This plate joins a bag gripper to a robot's tool flange, which is 165 mm across with six M10 threads and a 10 mm dowel hole on a 125 mm circle; the dowel is pressed into this plate, and a separate ring with a 25 mm spigot centres the two. From the flange's axis, the gripper's aluminium frame is welded on below: two plates along the bag at 112 to 120 mm on each side, and two across it at 64 to 70 mm, which arch 20 mm clear of this plate for 56 mm either side of the axis, to leave room for the screws and the dowel hole; a conduit post also stands on top, on two M8 screws at 97 mm to the rear and 18 mm either side. Gripper and bag weigh 110 kg together and swing with up to 1.7 kN some 330 mm below, in dust and hose water; 300 a year.

The swing makes 1.7 × 0.33 = 560 N m, which pulls the worst of six screws with 4 × 560 / (6 × 0.125) = 3 kN. A 12 mm plate of 6061-T6 takes that and welds to the frame's aluminium.

Welding bends the plate, so the flange's seat comes afterward: a round recess 168 mm across and 1 mm deep, milled flat, leaving 11 mm under the flange. The 25 mm centre hole, the dowel hole and the six 11 mm screw holes are made at the same stage, true to that seat.

The blank is laser-cut, 220 × 252 mm with 30 mm corners. It stands 6 mm beyond the side plates, room for a weld bead. The post's M8 threads go through the full 12 mm, outside the recess. Four 6.8 mm holes near the corners hold the plate for milling.

The part in OpenSCAD (millimetres):

```openscad
// Mounting plate.

$fn = 96;

FIXTURE_HOLE = 6.8;  // holds a piece on the machine, then takes cable ties or a plug
eps = 0.8;

function circle_of(radius, count, start = 0) =
    [for (k = [0 : count - 1]) let (a = start + 360 * k / count) radius * [cos(a), sin(a)]];

function square_of(a, b) = [[a, b], [-a, b], [-a, -b], [a, -b]];

TOOL_FLANGE_D = 165;
TOOL_BOLTS = circle_of(62.5, 6, 30);
TOOL_DOWEL = circle_of(62.5, 1, 180);
TOP_X = 110;
TOP_Y = 126;
TOP_R = 30;
TOP_SHEET = 12;
TOP_RECESS = 1;
RING_D = 25;
TOP_T = TOP_SHEET - TOP_RECESS;  // under the tool flange, whose seat is milled after welding
POST_SCREWS = [[-97, 18], [-97, -18]];

// Round holes right through the sheet.
module holes_on(spots, d) {
    for (p = spots)
        translate([p[0], p[1], -eps])
            cylinder(d = d, h = TOP_SHEET + 2 * eps);
}

module mounting_plate_blank() {
    difference() {
        linear_extrude(TOP_SHEET)
            offset(r = TOP_R)
                square(2 * [TOP_X - TOP_R, TOP_Y - TOP_R], center = true);
        holes_on(square_of(92, 92), FIXTURE_HOLE);
    }
}

difference() {
    mounting_plate_blank();

    // Seat of the tool flange
    translate([0, 0, TOP_T])
        cylinder(d = TOOL_FLANGE_D + 3, h = TOP_RECESS + 1, $fn = 288);

    holes_on([[0, 0]], RING_D);
    holes_on(TOOL_DOWEL, 9.97);
    holes_on(TOOL_BOLTS, 11);
    holes_on(POST_SCREWS, 8);  // M8 thread, at its full diameter
}
```
